A fork-lift skid under a robot pedestal needs its door end closed, so that its two long sides stay square and pallet trucks meet a flat face. The sides and the deck are 5 mm stainless plate. Measured from the floor, the deck's underside is at 130 mm and the sides' lower edges are at 10 mm; the sides' inner faces are 550 mm apart. Levelling feet beside this end carry the weight through their own cross bar, so the part sees only knocks and the sides' tendency to spread. It is wiped wet daily, and 150 are needed a year.

The part has to tie three plates together and survive wet cleaning. I use 304, like its neighbours, so it welds to them without a coating to repair.

A flat laser-cut plate is enough: 550 × 120 × 5 mm. The length fills the space between the sides. The height runs from the deck's underside to the sides' lower edges, so nothing hangs lower than they do and the 10 mm floor gap stays.

A folded sheet could be thinner, but its flanges would add bends and crevices that hold water. At 5 mm the plate matches the sides, so both edges of each corner take similar welding heat. There are no holes, as nothing passes through this end. The top edge and both ends are welded and stay as cut. The lower edge stays free, and a hand meets it when wiping the skid or setting the feet. Left as cut it would be sharp, so both its long corners are chamfered by 0.4 mm, before the plate is welded in.

CAD program (OpenSCAD, mm):

```openscad
// Skid end, drawn lying flat: x runs across the skid, y up from the lower edge (10 mm above the floor), z outward through the thickness.

$fn = 96;

// The skid's sizes that this part needs.
skid_t = 5;  // all its plates
skid_z0 = 10;  // the sides' lower edges, above the floor
skid_z1 = 135;  // the deck's top, above the floor
skid_half = 280;  // from the middle to the sides' outer faces

skid_h = skid_z1 - skid_t - skid_z0;
edge_break = 0.4;  // the chamfer on cut edges that a hand meets

// The plate's section, y up from the lower edge and z through the thickness.
module end_profile() {
    polygon([
        [edge_break, 0],
        [skid_h, 0],
        [skid_h, skid_t],
        [edge_break, skid_t],
        [0, skid_t - edge_break],  // the lower edge; the others are welded
        [0, edge_break]
    ]);
}

rotate([90, 0, 90])
    linear_extrude(height = 2 * (skid_half - skid_t), center = true)
        end_profile();
```
